- Sits on a servo motor and drives the bending of a robot's wrist through a first stage of 2:1.
- Measured from the motor's flange face: shaft Ø19 to 55 mm, with a shoulder at 8 mm, a key 6 x 6 x 40 from 8 to 48 mm and an M6 thread in the end.
- Mating gear: module 2, 60 teeth, 20°, axis 90 mm away, teeth from 48 to 64 mm.
- A second gear of the same size turns on the same axis, nearer the motor, with teeth from 23 to 39 mm. The pinion passes it on the way in.
- The pinion stays on the motor when that is changed, and passes a Ø95 hole.
- Torque up to 24 N m in both directions, speed up to 4,400 rpm, grease.
- 400 a year.

Thirty teeth give 2:1 at the 90 mm centre distance. The tip circle is Ø64, well inside the Ø95 hole. On the way in it overlaps the tips of the nearer gear by 62 + 32 - 90 = 4 mm, but the teeth have the same module and slide through that gear's gaps once they are lined up.

The middle of the teeth lies only 1 mm past the end of the shaft, so the 24 / 0.03 / cos 20° = 850 N at the teeth is left to the motor's own bearings, without a second one. A Ø34 hub reaches back to the shaft's shoulder, and clears the tips of the nearer gear by 90 - 62 - 17 = 11 mm. The bore runs straight through, so the keyway can be broached in one pull, with 4.7 mm of hub left over it.

An M6 screw with a large washer on the front face clamps the pinion against the shoulder. The steel is 16MnCr5, case-hardened for the teeth, with bore and flanks ground to keep the play small.

CAD program (CadQuery, mm):

```python
"""J5 pinion, along Z. The motor's flange face lies at z = 115, and its shaft points to +Z."""

import math
import cadquery as cq

EDGE = 0.5
BACKLASH = 0.05
ROOT_BLEND = 0.4
MOTOR_SHAFT = 19
KEY_WIDTH, KEY_HEIGHT, KEY_SUNK = 6, 6, 3.5  # DIN 6885 A; sunk: depth in the shaft
SHAFT_SHOULDER = 8
KEY_PLAY = 0.3  # over a key's back
GEARBOX_REAR = -115
WRIST_MODULE = 2
WRIST_PINION_TEETH = 30
WRIST_FACE_WIDTH = 16
TEETH_AT = 163
TEETH_END = TEETH_AT + WRIST_FACE_WIDTH
PINION_TIP = WRIST_MODULE * (WRIST_PINION_TEETH + 2)
PINION_FROM, PINION_HUB = -GEARBOX_REAR + SHAFT_SHOULDER, 34


def involute(sketch, m, z, backlash=BACKLASH, addendum=1.05):
    """Outline of a 20 degree spur gear or spline with a tooth on +X."""
    alpha = math.radians(20)
    pitch = m * z / 2
    base, tip, root = pitch * math.cos(alpha), pitch + addendum * m, pitch - 1.25 * m

    def inv(a):
        return math.tan(a) - a

    def half(r):
        return (math.pi * m / 2 - backlash) / (2 * pitch) + inv(alpha) - inv(math.acos(min(1, base / r)))

    def at(r, a):
        return r * math.cos(a), r * math.sin(a)

    blend = min(ROOT_BLEND, 0.3 * m)
    low = max(base, root + blend)
    middle = (low + tip) / 2
    foot = half(low) + min(blend, 0.2 * m) / root

    sketch = sketch.moveTo(*at(root, -foot))
    for k in range(z):
        a = math.tau * k / z
        sketch = (
            sketch.lineTo(*at(low, a - half(low)))
            .threePointArc(at(middle, a - half(middle)), at(tip, a - half(tip)))
            .threePointArc(at(tip, a), at(tip, a + half(tip)))
            .threePointArc(at(middle, a + half(middle)), at(low, a + half(low)))
            .lineTo(*at(root, a + foot))
            .threePointArc(at(root, a + math.pi / z), at(root, a + math.tau / z - foot))
        )
    return sketch.close()


bore, hub, tip = MOTOR_SHAFT / 2, PINION_HUB / 2, PINION_TIP / 2

# (radius, z), with a chamfer on each edge that stands out
wheel = (
    cq.Workplane("XZ")
    .polyline([
        (bore + EDGE, PINION_FROM),
        (hub - EDGE, PINION_FROM),
        (hub, PINION_FROM + EDGE),
        (hub, TEETH_AT),
        (tip - EDGE, TEETH_AT),
        (tip, TEETH_AT + EDGE),
        (tip, TEETH_END - EDGE),
        (tip - EDGE, TEETH_END),
        (bore + EDGE, TEETH_END),
        (bore, TEETH_END - EDGE),
        (bore, PINION_FROM + EDGE),
    ])
    .close()
    .revolve(360, (0, 0), (0, 1))
)

# the tooth gaps
rim = cq.Workplane("XY", origin=(0, 0, TEETH_AT - 0.1)).circle(WRIST_MODULE * (WRIST_PINION_TEETH + 4) / 2)
gaps = involute(rim, WRIST_MODULE, WRIST_PINION_TEETH).extrude(WRIST_FACE_WIDTH + 0.2)

keyway_top = bore - KEY_SUNK + KEY_HEIGHT + KEY_PLAY
keyway = cq.Workplane("XY", origin=(0, 0, PINION_FROM - 1)).box(
    keyway_top, KEY_WIDTH, TEETH_END - PINION_FROM + 2, centered=(False, True, False)
)

result = wheel.cut(gaps).cut(keyway)
```
